- One strip of a glued wooden bench top, 1,200 x 600 mm, made of eleven equal strips side by side. This is the strip next to the middle one, and the steel frame is bolted up into it.
- Datum: the middle of the top's underside.
- Neighbours: a strip glued along each long side, flush above and below.
- Two frame bolts, M6, come up from below at 490 mm to either side along the bench and 52 mm off the centreline. Each reaches 10 mm into the wood and needs a bought screw-in insert, 18 mm long with an 11 mm outside thread.
- The work surface must stay unbroken.
- Loads: 136 kg spread over the top; knocks, clamps, and damp and dry seasons.
- Yearly need: 10,000.

The surface takes knocks and the inserts need wood that holds a thread, so I choose maple, with the grain along the 1,200 mm. Eleven equal strips make each one 54.5 mm wide.

The insert sets the thickness. It needs a hole 19 mm deep, and the drill's point goes 2.7 mm further. At 25 mm there is still 3.3 mm of wood above the point, so the work surface stays whole.

The holes are 9 mm, which lets the insert's 11 mm thread bite 1 mm on each side. The strip's own centreline is 54.5 mm from the middle of the top, so the holes sit 2.5 mm off it, towards the middle. That leaves at least 20 mm of wood beside each hole and 105 mm to the strip's end, enough to keep it from splitting. The holes are drilled after gluing, from the whole panel's centre.

The part in CadQuery (millimetres):

```python
"""Rail stave. The origin is the middle of this strip's own underside; the middle of the top's underside lies at y = -54.5."""

from math import radians, tan
import cadquery as cq

TOP_L = 1200
TOP_W = 600
TOP_T = 25
STAVES = 11
STAVE_W = TOP_W / STAVES
PILOT_D = 9
PILOT_DEPTH = 19
RAIL_Y = 52
RAIL_SCREW_X = 490


def blind_hole(d, depth):
    """A drilled hole along +z with its point."""
    return (
        cq.Workplane("XZ")
        .polyline([(0, 0), (d / 2, 0), (d / 2, depth), (0, depth + d / 2 / tan(radians(59)))])
        .close()
        .revolve(360, (0, 0, 0), (0, 1, 0))
    )


RAIL_PILOTS = [(s * RAIL_SCREW_X, RAIL_Y - STAVE_W) for s in (-1, 1)]

result = cq.Workplane("XY").box(TOP_L, STAVE_W, TOP_T, centered=(True, True, False))
for x, y in RAIL_PILOTS:
    result = result.cut(blind_hole(PILOT_D, PILOT_DEPTH).translate((x, y, 0)))
```
